- Six M12 × 45 screws hold a robot's aluminium lower arm to its shoulder reducer. This part goes under their heads.
- Datum: the joint's axis. Screws evenly spaced on a 42 mm circle, heads 18 mm across.
- It lies in a round recess of 64 mm with a flat floor. The screw holes in the arm are 13.5 mm.
- A grease plug, M8, sits on the axis and must stay reachable.
- The arm is 26 mm thick below the recess; at least 15 mm of each screw must engage beyond it.
- Pull per screw: about 54 kN. The aluminium bears up to about 380 MPa.
- Coolant mist; 500 a year.

Bare screw heads would press on rings of 18 over 13.5 mm: 54,000 / 111 = 486 MPa, more than the aluminium bears. One steel plate under all six spreads the pull. Evenly shared, its face of about 2,100 mm² brings the pressure down to some 155 MPa; close to the heads it will be higher.

The plate is 63 mm across, which nearly fills the recess. It is 3 mm thick: 45 − 26 − 3 leaves 16 mm of thread engaged.

C45 resists the heads digging in better than mild steel. A flat disc with round holes is a plain laser job. The screw holes are 13.5 mm, and a 14 mm eye leaves the grease plug open. The plate is blackened, because paint would settle under the heads and cost preload.

The model, in CadQuery:

```python
"""J2 clamp plate."""

import cadquery as cq

CLEAR = {3: 3.4, 4: 4.5, 5: 5.5, 6: 6.6, 8: 9, 10: 11, 12: 13.5}  # ISO 273 medium

OUTPUT_BORE = 14
SHOULDER_SPOT = (64, -138)
PLATE = 3

d = SHOULDER_SPOT[0] - 1

bolts, thread, count = 42, 12, 6  # circle, thread, count

result = (
    cq.Workplane("XY")
    .circle(d / 2)
    .circle(OUTPUT_BORE / 2)
    .polarArray(bolts / 2, 180 / count, 360, count)
    .circle(CLEAR[thread] / 2)
    .extrude(PLATE)
)
```
